This body carries a glass burette on a bottle's neck and houses its pinch valve. Datum: the burette's vertical axis where it crosses the button's; x points to the bottle. The neck, soft and 26 mm across, stands at x = 35, free from z = −7 to 4.1; the body must snap on and turn. The film-covered glass, 13.4 mm across, rests its shoulder at z = 32 and widens to 14 mm by z = 48. A 6 mm hose runs down from it and leaves 27° outward; its jet end, 6.9 mm across, must pass. The button, 15 × 8 mm, stops at x = 9.3 against a 6 mm spring seated at x = 20.1 (18 N). A 3 mm pin crosses at x = −6. On it swings a yoke, 20.6 mm between arms, folding 46° down; its 3 mm pegs, 8.7 mm from the pin and 24° below level, reach 1.2 mm into the sides and must latch. Side cores move only level or vertically. Yearly: 5,000.

One PP moulding keeps the glass, button and neck in line. It parts on its middle plane, and side cores form the channel, socket and clip.

- **Clip:** 25.5 mm bore, 0.5 mm under the neck, with a 22.5 mm mouth and a 4.5 mm wall.
- **Socket:** 18.8 mm outside, reaching up to z = 50 mm. The glass stands in a cone, and two slits 16 mm long let the tips of the jaws spring on its barrel.
- **Block:** 20 × 12.4 mm, with a channel 0.3 mm larger than the button at its inner end and drafted wider to the mouth. The pin's hole is 2.9 mm, for a press fit.
- **Latch:** each side has a curved groove 1.3 mm deep with a ramped hump, which the yoke's pegs snap over.
- **Outlet:** the sleeve slants, so no square-moving core can draw it. A 2.5 mm slot is cored from below, then the bore is drilled to 7.4 mm, which passes the hose with its jet.

The model, in CadQuery:

```python
"""Valve body."""

from math import cos, degrees, radians, sin, sqrt, tan
import cadquery as cq

DRAFT = 0.6
PLAY = 0.3
SLOPE = tan(radians(DRAFT))
GRIP = 0.5
FLOOR_Z = 8
LEDGE_Z = 183.5
NECK_D = 26
AXIS_X, VALVE_Z = -35, 198.5
BLOCK_FRONT, BLOCK_BACK, BLOCK_W, BLOCK_H = -16.5, 11.5, 20, 12.4
SOCKET_D, SOCKET_TOP, SLIT_W, SLIT_L = 18.8, 50, 2.2, 16
CLIP_D, CLIP_H, CLIP_MOUTH, WEB_W = 34.5, 11, 22.5, 15
CLIP_LOW = FLOOR_Z + LEDGE_Z - VALVE_Z
PIN_X = -6
PIN_D = 3
PIN_HOLE = 2.9
SEAT_D = 11  # the throat of the cone that the glass stands in
JAW_GRIP = 0.25  # the glass's foot fits the socket at the seat, and its barrel springs only the tips of the jaws
OUTLET_ANGLE, SLEEVE_D, SLEEVE_L = 27, 10.5, 33
SLEEVE_BORE, SLEEVE_SLOT = 7.4, 2.5  # side cores draw only square, so the sleeve is cored by a slot on the bottle's side and then drilled
HOSE_D = 6
HOSE_BORE = 4
WAIST = 1.1
HOSE_R = 20  # the hose bends round the pivot pin, which is the valve's anvil
BEND_Z = sqrt((HOSE_R - (HOSE_D + PIN_D) / 2) ** 2 - (HOSE_R + PIN_X) ** 2)
KNEE_Z = BEND_Z - HOSE_R * tan(radians(OUTLET_ANGLE / 2))
OUTLET = cq.Plane(
    origin=(0, 0, KNEE_Z),
    xDir=(-cos(radians(OUTLET_ANGLE)), 0, sin(radians(OUTLET_ANGLE))),
    normal=(-sin(radians(OUTLET_ANGLE)), 0, -cos(radians(OUTLET_ANGLE))),
)
BUTTON_W = 15
BUTTON_H = 8
BUTTON_BACK = 8.8
OVERTRAVEL = 0.5
GATE_Y = 5.5
SPRING_X = 5.1
SPRING_L = 15
POCKET_D = 6.6
YOKE_FOLD = 46
PEG_R, PEG_ANGLE, PEG_D, PEG_IN, GROOVE_DEPTH = 8.7, 24, 3, 1.2, 1.3
RAMP, PEG_LIFT, PEG_PRELOAD = 40, 0.55, 0.3  # degrees; how far each arm is sprung on the hump, and when seated
PEG_Z = -PEG_R * sin(radians(PEG_ANGLE))
RAMP_RUN = 1 / tan(radians(RAMP))
SHEATH_D = 14
OLIVE_Z = VALVE_Z + 18
OLIVE_L = 10
TAPER_D = 12.9
TAPER_L = 16
BARREL_Z = OLIVE_L + (TAPER_D - WAIST * HOSE_BORE) / 2
SEAT_Z = OLIVE_Z + BARREL_Z - VALVE_Z


def slab(x0, x1, z0, z1, width):
    """A bar along Y, drafted both ways from the middle plane; its sizes hold at its sides."""
    grow = width * SLOPE
    section = cq.Sketch().rect(x1 - x0 + grow, z1 - z0 + grow).vertices().fillet(0.6).reset()
    return (
        cq.Workplane("XZ", origin=((x0 + x1) / 2, 0, (z0 + z1) / 2))
        .placeSketch(section)
        .extrude(width / 2, both=True, taper=DRAFT)
    )


def socket_core(reach=1):
    """The socket's bore, its seat for the glass, and the two slits that let it spring."""
    bore, seat, top = (SHEATH_D - JAW_GRIP) / 2 - TAPER_L * SLOPE, SEAT_D / 2, SOCKET_TOP + reach
    mouth, root = bore + (SOCKET_TOP - SEAT_Z - 1) * SLOPE, SOCKET_TOP - SLIT_L + 0.6
    core = (
        cq.Workplane("XZ")
        .polyline([
            (0, 0),
            (seat - 0.3, 0),
            (seat, SEAT_Z - 0.1 - bore + seat),
            (bore, SEAT_Z - 0.1),
            (mouth, SOCKET_TOP - 1),
            (mouth + 0.4, SOCKET_TOP),
            (mouth + 0.4, top),
            (0, top),
        ])
        .close()
        .revolve(360, (0, 0, 0), (0, 1, 0))
    )
    slits = (
        cq.Workplane("XZ")
        .moveTo(0.6, root)
        .lineTo(SLIT_W / 2, SOCKET_TOP)
        .lineTo(SLIT_W / 2, top)
        .lineTo(-SLIT_W / 2, top)
        .lineTo(-SLIT_W / 2, SOCKET_TOP)
        .lineTo(-0.6, root)
        .tangentArcPoint((0.6, root), relative=False)
        .close()
        .extrude(SOCKET_D / 2 + 1, both=True)
    )
    return core.union(slits)


def channel_core(reach=1):
    # The button's channel; behind it the spring's pocket, and room for the stub of the button's gate
    end = BUTTON_BACK + OVERTRAVEL
    length = end - BLOCK_FRONT + reach
    grow = 2 * length * tan(radians(0.5))
    channel = (
        cq.Workplane("YZ", origin=(BLOCK_FRONT - reach, 0, 0))
        .rect(BUTTON_W + PLAY + grow, BUTTON_H + PLAY + grow)
        .extrude(length, taper=0.5)
    )
    pocket = (
        cq.Workplane("YZ", origin=(end, 0, 0))
        .circle(POCKET_D / 2)
        .extrude(SPRING_X + SPRING_L - end, taper=DRAFT)
    )
    gate = cq.Workplane("YZ", origin=(end, GATE_Y, 0)).circle(1.8).extrude(0.7, taper=30)
    return channel.union(pocket).union(gate)


def outlet_core(reach=1):
    # The blade that cores the outlet sleeve from below
    mouth = OUTLET.toWorldCoords((SLEEVE_SLOT / 2, 0, SLEEVE_L + 1))
    length = SLEEVE_L + reach
    grow = 2 * length * SLOPE
    blade = (
        cq.Workplane("XY", origin=((mouth.x + SLEEVE_SLOT) / 2, 0, -length))
        .rect(SLEEVE_SLOT - mouth.x + grow, SLEEVE_SLOT + grow)
        .extrude(length, taper=DRAFT)
    )
    beyond = (
        cq.Workplane(OUTLET)
        .center(SLEEVE_SLOT / 2, 0)
        .box(SLEEVE_L, SLEEVE_L, 3 * SLEEVE_L, centered=(False, True, True))
    )
    return blade.cut(beyond)


def detent_groove():
    # The peg's groove in the block's +Y side, and the hump across it
    side, low = BLOCK_W / 2, -BLOCK_H / 2
    floor, crest = side - GROOVE_DEPTH, side - PEG_IN + PEG_LIFT
    edge, run = PEG_Z - PEG_D / 2 + PEG_PRELOAD * RAMP_RUN, (crest - floor) * RAMP_RUN
    start = 180 + PEG_ANGLE + degrees(PLAY / 2 / PEG_R)
    middle, stop = start + YOKE_FOLD / 2, start + YOKE_FOLD
    inner, outer = PEG_R - (PEG_D + PLAY) / 2, PEG_R + (PEG_D + PLAY) / 2

    def at(radius, angle):
        return PIN_X + radius * cos(radians(angle)), radius * sin(radians(angle))

    groove = (
        cq.Workplane("XZ", origin=(0, side, 0))
        .moveTo(*at(outer, start))
        .threePointArc(at(outer, middle), at(outer, stop))
        .tangentArcPoint(at(inner, stop), relative=False)
        .threePointArc(at(inner, middle), at(inner, start))
        .tangentArcPoint(at(outer, start), relative=False)
        .close()
        .extrude(GROOVE_DEPTH)
    )
    hump = (
        cq.Workplane("YZ")
        .polyline([(floor, low), (crest, low + run), (crest, edge), (floor, edge + run)])
        .close()
        .extrude(BLOCK_FRONT)
    )
    return groove.cut(hump)


def clip_core(reach=1):
    """The inside of the clip with its flared mouth, and the hollows of its web."""
    mouth, low = CLIP_MOUTH / 2, CLIP_LOW - reach
    height = CLIP_H + reach
    inside = (
        cq.Workplane("XY", origin=(-AXIS_X, 0, low))
        .circle((NECK_D - GRIP) / 2)
        .extrude(height + 0.5)
    )
    flare = (
        cq.Workplane("XY", origin=(-AXIS_X, 0, low))
        .polyline([
            (0, 0),
            (5, -mouth),
            (9, -mouth),
            (CLIP_D / 2, -mouth - 8),
            (CLIP_D / 2, mouth + 8),
            (9, mouth),
            (5, mouth),
        ])
        .close()
        .extrude(height + 0.5)
    )
    grow = 2 * (height - 2) * SLOPE
    hollows = (
        cq.Workplane("XY", origin=(BLOCK_BACK + 4.3, 0, low))
        .rarray(1, WEB_W - 4.4, 1, 2)
        .slot2D(9 + grow, 1.8 + grow)
        .extrude(height - 2, taper=DRAFT)
    )
    return inside.union(flare).union(hollows)


drilled = True

# C-clip and the web that carries the block
web_l = -AXIS_X - BLOCK_BACK
body = (
    cq.Workplane("XY", origin=(0, 0, CLIP_LOW - 1))
    .moveTo(-AXIS_X, 0)
    .circle(CLIP_D / 2)
    .extrude(CLIP_H + 2)
    .moveTo(BLOCK_BACK - 1 + web_l / 2, 0)
    .rect(web_l, WEB_W)
    .extrude(CLIP_H + 2)
    .edges("|Z")
    .filter(lambda e: BLOCK_BACK < e.Center().x < -AXIS_X)
    .fillet(2)
    .intersect(slab(0, CLIP_D - AXIS_X, CLIP_LOW + 0.2, CLIP_LOW + CLIP_H - 0.2, CLIP_D + 1))
)

# Block, socket and outlet sleeve
socket = cq.Workplane("XY").circle(SOCKET_D / 2).extrude(SOCKET_TOP).faces(">Z").edges().fillet(0.5)
sleeve = cq.Workplane(OUTLET).circle(SLEEVE_D / 2).extrude(SLEEVE_L).faces("<Z").edges().fillet(0.5)
body = (
    body.union(slab(BLOCK_FRONT, BLOCK_BACK, -BLOCK_H / 2, BLOCK_H / 2, BLOCK_W))
    .union(socket)
    .union(sleeve)
)
for core in (socket_core(), channel_core(), outlet_core(), clip_core(), detent_groove(), detent_groove().mirror("XZ")):
    body = body.cut(core)
body = body.cut(cq.Workplane("XZ", origin=(PIN_X, 0, 0)).circle(PIN_HOLE / 2).extrude(BLOCK_W, both=True))
if drilled:  # the hose passes with the jet in it
    body = body.cut(cq.Workplane(OUTLET).workplane(offset=2).circle(SLEEVE_BORE / 2).extrude(SLEEVE_L))

# Ejector mark
body = body.cut(cq.Workplane("XZ", origin=(4.5, -BLOCK_W / 2, -2.2)).circle(2.3).extrude(-0.15))

result = body
```
